Two of these stand at the front corners of a glazed popcorn cabinet, so 3,000 a year. Each ties the base to the ceiling and holds the edges of two panes that meet at a right angle.

Take the post's outer vertical corner, at its foot, as datum.
- Base and ceiling are 651 mm apart. At each end one M5 x 12 screw enters, 5 mm in from both outer faces, through 1 mm of sheet below and 1.5 mm above.
- Each pane is edged with silicone, 6.8 mm thick in all. Its mid-plane lies 5 mm inside an outer face, and its edge ends 11 mm from the other outer face. Panes are slid in from above.

The four posts share a head of about 20 kg. Steam and oil reach the posts, and customers see them.

Two constant grooves and a screw hole along the whole length call for an extrusion: aluminium 6063-T6, sawn to 651 mm, tapped and anodised.

The section is an L, 20 mm over each leg and 10 mm thick. Each leg holds a groove 7 mm wide and 10 mm deep between 1.5 mm walls. The edged glass has 0.2 mm of play in it and stops 1 mm short of the groove's floor, so a pane slides down without jamming.

Where the legs meet, a solid 10 mm square holds a 4.2 mm port, the tapping size for M5, so nothing needs drilling. Both ends are tapped 15 mm deep; the screws reach in 11 mm at most. The metal round the port is at least 2.9 mm thick, and 2.5 mm where it is tapped.

The section is about 146 mm², so a 50 N share of the head gives under 1 MPa. Outer edges have a 0.5 mm radius.

The part in OpenSCAD (millimetres):

```openscad
// Front post.

$fn = 96;

SHEET = 1;
FOOT_H = 12;
POST = 20;
POST_WALL = 1.5;
GROOVE = 10;
PORT = 5; // screw port of the post
PORT_D = 4.2;
PORT_TAP = 15;
POST_Z = FOOT_H + SHEET;
CEILING_Z = 664;
POST_H = CEILING_Z - POST_Z;
GROOVE_W = 7;
EPS = 0.01;

// Seen from above, with the outer corner at the origin
inner = POST_WALL + GROOVE_W;
section = [
    [0, 0],
    [POST, 0],
    [POST, POST_WALL],
    [POST - GROOVE, POST_WALL],
    [POST - GROOVE, inner],
    [POST, inner],
    [POST, GROOVE],
    [GROOVE, GROOVE],
    [GROOVE, POST],
    [inner, POST],
    [inner, POST - GROOVE],
    [POST_WALL, POST - GROOVE],
    [POST_WALL, POST],
    [0, POST],
];

module post() {
    difference() {
        linear_extrude(POST_H)
            offset(r = 0.5) offset(delta = -0.5)
                polygon(section);

        translate([PORT, PORT, -EPS])
            cylinder(d = PORT_D, h = POST_H + 2 * EPS);

        for (z = [-EPS, POST_H - PORT_TAP])
            translate([PORT, PORT, z])
                cylinder(d = 5, h = PORT_TAP + EPS); // M5
    }
}

post();
```
